- Forms the threaded mouth of a 16 L spray tank that is filled by hand from a can. At least 100 mm must stay clear.
- Datum: the tank's flat outer skin, on the mouth's axis; z outward. The tank is HDPE, 2.2 mm thick, with a 120.6 mm opening.
- Cap: internal thread of 6 mm lead, for a crest radius of 66.9 mm over a neck of radius 65.5 mm. Its rim comes down to z 14.5. Its flat 2 mm seal lies under a roof at z 36.6 and wants 0.4 mm of squeeze.
- A loose ring, 135 mm bore and 13 mm tall, sits round the base and mustn't ride up.
- A lift-out strainer, 122 mm over its rim, hangs inside.
- Joint and seal must hold crop chemicals.
- The mould can't unscrew a thread. 4,000 a year.

HDPE is chosen because the tank is HDPE: the two can be hot-plate welded, with no gasket to leak. The foot gives the weld a land 7 mm wide, and a 2 mm spigot centres it in the opening.

The thread is on the outside, so a mould split along the axis frees it without unscrewing. It has two turns, 1.4 mm high. The top edge stands at z 35, which leaves 1.6 mm under the cap's roof for the 2 mm seal.

The wall is 2 to 2.3 mm thick behind the thread and about 4 mm round the base. Inside, the foot reaches further in than the wall and makes a ledge about 4.5 mm wide at z 2.4, where the strainer's rim rests. The bore there is still 117 mm.

Round the base the neck widens to radius 67.3 mm for the loose ring. A bead 0.6 mm proud, at front and rear only, lets the ring snap over and then holds it down. The hot-plate weld lets the neck sink by about 1 mm and squeezes out a roll of flash just where the ring sits. With a welding face at z 0 the ring would have only 0.1 mm to spare under the bead before the weld, and be 0.9 mm short of room after it. So the foot's welding face is moulded at z -1.5, and the spigot's end at z -3.5: 1 mm is stock for the weld to melt away, and the rest leaves the ring 0.6 mm to spare, since the sink varies by more than 0.1 mm from neck to neck. Once welded, the neck stands 0.5 mm higher above the skin than its z heights say, and takes the cap and the strainer up with it. The outer flash is cut flush with neck and skin before the ring goes on.

The model, in build123d:

```python
"""Filler neck."""

from math import radians, tan
from build123d import *

DRAFT = 1
LEAD = 6
THREAD_TIP = 1.5
THREAD_FLANK = 15
FILLER_R = 65.5
NECK_TOP = 35
NECK_THREAD_H = 1.4
NECK_THREAD_START = 17.5
NECK_SHOULDER = 1.8
CAP_FROM = 14.5
NECK_FLANK, WELD_LAND, NECK_FOOT, NECK_SPIGOT = 5, 7, 2.4, 1.6
WELD_FACE = -1.5  # 1 mm melts away in the weld, and 0.5 mm gives the loose ring room under its bead
BAND_H = 13


def span(x0, x1, y0, y1):
    return [(x0, y0), (x1, y0), (x1, y1), (x0, y1)]


def outline(points, radius=0):
    """A polygon sketch, with rounded corners if a radius is given."""
    area = sum(a[0] * b[1] - b[0] * a[1] for a, b in zip(points, points[1:] + points[:1]))
    face = Face(Wire.make_polygon(points if area > 0 else points[::-1]))
    return face.fillet_2d(radius, face.vertices()) if radius else face


def drafted(sketch, plane, amount, taper=DRAFT, both=False):
    """A sketch (or a polygon) on a plane, extruded either way with draft."""
    face = outline(sketch) if isinstance(sketch, list) else sketch.face()
    solid = Solid.extrude_taper(face, (0, 0, abs(amount)), taper) if taper else Solid.extrude(face, (0, 0, abs(amount)))
    under = solid.mirror(Plane.XY)
    return plane * (solid.fuse(under) if both else solid if amount > 0 else under)


def lathed(*profile):
    """A profile of radii and heights, revolved about Z."""
    with BuildPart() as part:
        with BuildSketch(Plane.XZ):
            Polygon(*profile, align=None)
        revolve(axis=Axis.Z)
    return part.part


def ridge(root_r, tip_r, tip_w, start, turns, flank=THREAD_FLANK):
    """Turns of a right-hand trapezoidal thread about Z; the first begins on +X at the height start."""
    root_w = tip_w + 2 * (tip_r - root_r) * tan(radians(flank))
    section = Plane.XZ * outline([(root_r, -root_w / 2), (tip_r, -tip_w / 2), (tip_r, tip_w / 2), (root_r, root_w / 2)])
    turn = Solid.sweep(section, Edge.make_helix(LEAD, LEAD, tip_r), is_frenet=True)
    return [Pos(0, 0, start + LEAD * k) * turn for k in range(turns)]


def neck_opening(r):
    return 2 * (r + NECK_SHOULDER - WELD_LAND)


def neck(r):
    """A threaded neck, centred by a spigot in the tank's opening; its broad foot is hot-plate welded to the skin."""
    spigot, outside = neck_opening(r) / 2 - 0.15, r + NECK_SHOULDER
    with BuildPart() as part:
        with BuildSketch(Plane.XZ):
            Polygon((spigot - NECK_SPIGOT + 0.1, WELD_FACE - 2), (spigot, WELD_FACE - 2), (spigot, WELD_FACE), (outside, WELD_FACE),
                    (outside, CAP_FROM - 0.5), (r, CAP_FROM - 0.2),
                    (r, NECK_TOP), (r - 2, NECK_TOP), (r - 2.4, NECK_FOOT), (spigot - NECK_SPIGOT, NECK_FOOT), align=None)
        revolve(axis=Axis.Z)
        add(ridge(r - 0.5, r + NECK_THREAD_H, THREAD_TIP, NECK_THREAD_START, 2, NECK_FLANK))
    return part.part


r = FILLER_R + NECK_SHOULDER
bead = lathed((r - 0.5, BAND_H + 0.1), (r + 0.6, BAND_H + 0.15), (r + 0.6, BAND_H + 0.3), (r - 0.5, CAP_FROM - 0.6))
with BuildPart() as part:
    add(neck(FILLER_R))
    add(bead & drafted(span(-0.8 * r, 0.8 * r, -2 * r, 2 * r), Plane.XY, NECK_TOP, 0))  # holds the band, front and rear

result = part.part
```
